The suction fan of an indoor robot blows out 14 L/s of damp, noisy air. This piece quietens it and passes it out through slots in a side panel; none may escape inside, where there are electronics.

Origin: middle of the slots on the panel's inner face, x to the rear, y up, z into the robot. The panel is ABS, curved along x with an inner radius of 2997 mm. Its top leans 1.6° into the robot, so z dips by as much. Six slots, each 60 mm long and 5 mm high, lie 16 mm apart and span y = ±42.5. The fan's hose, 28 mm bore, arrives from the rear along x, at y = −14, z = 67, and should end at x = 56, in a cuff that is clipped over a 28 mm stub. Posts leave x ±60 free, and cables start at z = 100. Water that condenses must run out through the slots. The panel comes off with this piece on it. 300 a year.

Fan noise drops where a narrow pipe opens into a wide chamber, so this is a cup over the slots: 71 × 91 mm at the panel and 88 mm deep. Air enters through a 24 mm bore, 452 mm², at 31 m/s. It leaves through about 1,770 mm² of slots at 8 m/s.

The shape is thin, hollow and must be airtight, so it is injection moulded in ABS with a 2.5 mm wall. The cup draws straight off its core with 3° of draft. The hose stub stands sideways and needs one slide, with 0.6° of taper.

A 7 mm flange runs all round and follows the panel's curve, for an unbroken bead of glue; panel and muffler being both ABS, they bond well.

Inside, the chamber's mouth is 86 mm high, just more than the slots' 85 mm. Its floor meets the panel 0.5 mm below the lowest slot. The 3° of draft outdo the panel's lean, so the floor falls 1.4° toward the panel and nearly all the water drains out there.

The model, in CadQuery:

```python
"""Muffler."""

import math
import cadquery as cq

LEFT = (1, 0, 0)
RIGHT = (-1, 0, 0)
FRONT = (0, -1, 0)


def tan(angle):
    return math.tan(math.radians(angle))


SKIN = 3  # thickness of the side panel
SHELL_TOP, SHELL_FOOT, SHELL_Z = (250, 292, 292, 122, 3000), (260, 284, 287, 122, 3000), (204, 556)
HOSE_STUB = (28, 1.5, 33)
VENT_ROWS = range(34, 115, 16)
EXHAUST_AT, MUFFLER, MUFFLER_WALL, MUFFLER_FLANGE, MUFFLER_DRAFT, MUFFLER_INLET_Y = (-188, 262), (71, 91, 88), 2.5, 7, 3, 56

SHELL_LEAN = math.degrees(math.atan((SHELL_FOOT[0] - SHELL_TOP[0]) / (SHELL_Z[1] - SHELL_Z[0])))
SIDE_PLACE = cq.Location((SHELL_FOOT[0], 0, SHELL_Z[0]), (0, 1, 0), -SHELL_LEAN)
VENT_FACE = (
    cq.Location((0, 0, 0), (0, 0, 1), 180)
    * SIDE_PLACE
    * cq.Location(cq.Plane((-SKIN - 0.05, 0, sum(VENT_ROWS) / len(VENT_ROWS)), FRONT, RIGHT))
)
MUFFLER_INLET = (VENT_FACE.inverse * cq.Location((EXHAUST_AT[0], MUFFLER_INLET_Y, EXHAUST_AT[1]))).toTuple()[0]


def muffler_outline(by):
    return cq.Sketch().rect(MUFFLER[0] - 2 * by, MUFFLER[1] - 2 * by).vertices().fillet(10 - by).reset()


def muffler_body(wall=0):
    """The muffler's cup as a solid; with a wall, the room inside it."""
    return (
        cq.Workplane("XY")
        .placeSketch(muffler_outline(wall))
        .extrude(MUFFLER[2] - wall, taper=MUFFLER_DRAFT)
        .faces(">Z")
        .edges()
        .fillet(4 - wall)
    )


def panel_curve():
    """The side panel's inner face, as the muffler sees it, with all that lies outside it."""
    r, half = SHELL_FOOT[4] - SKIN, MUFFLER[1]
    rise = r - math.sqrt(r**2 - half**2)
    return (
        cq.Workplane("XZ")
        .moveTo(-half, rise)
        .threePointArc((0, 0), (half, rise))
        .lineTo(half, -30)
        .lineTo(-half, -30)
        .close()
        .extrude(half, both=True)
    )


def make_muffler():
    """An expansion chamber. Its floor drains out through the lowest vent."""
    (x, y, z), wall, r = MUFFLER_INLET, MUFFLER_WALL, HOSE_STUB[0] / 2
    root, length = cq.Vector(MUFFLER[0] / 2 - 10, y, z), x - MUFFLER[0] / 2 + 10
    draft = length * tan(0.6)

    flange = (
        cq.Workplane("XY")
        .placeSketch(
            muffler_outline(-MUFFLER_FLANGE),
            muffler_outline(-MUFFLER_FLANGE).moved(cq.Location((0, 0, wall - 0.3))),
            muffler_outline(1).moved(cq.Location((0, 0, wall))),
        )
        .loft(ruled=True)
    )
    stub = cq.Workplane(obj=cq.Solid.makeCone(r + draft, r, length, root, cq.Vector(*LEFT)))
    bore = cq.Workplane(obj=cq.Solid.makeCone(r - 2 - draft, r - 2, length, root, cq.Vector(*LEFT)))

    # where the cup's wall meets the flange
    muffler = (
        muffler_body()
        .union(flange)
        .edges(cq.selectors.BoxSelector((-50, -60, wall - 0.2), (50, 60, wall + 0.5), boundingbox=True))
        .fillet(1.2)
    )
    # where the inlet meets the cup's wall
    muffler = (
        muffler.union(stub)
        .edges(
            cq.selectors.BoxSelector(
                (MUFFLER[0] / 2 - 6, y - r - 1, z - r - 1),
                (MUFFLER[0] / 2, y + r + 1, z + r + 1),
                boundingbox=True,
            )
        )
        .fillet(1)
    )
    return muffler.cut(muffler_body(wall)).cut(bore).cut(panel_curve())


result = make_muffler()
```
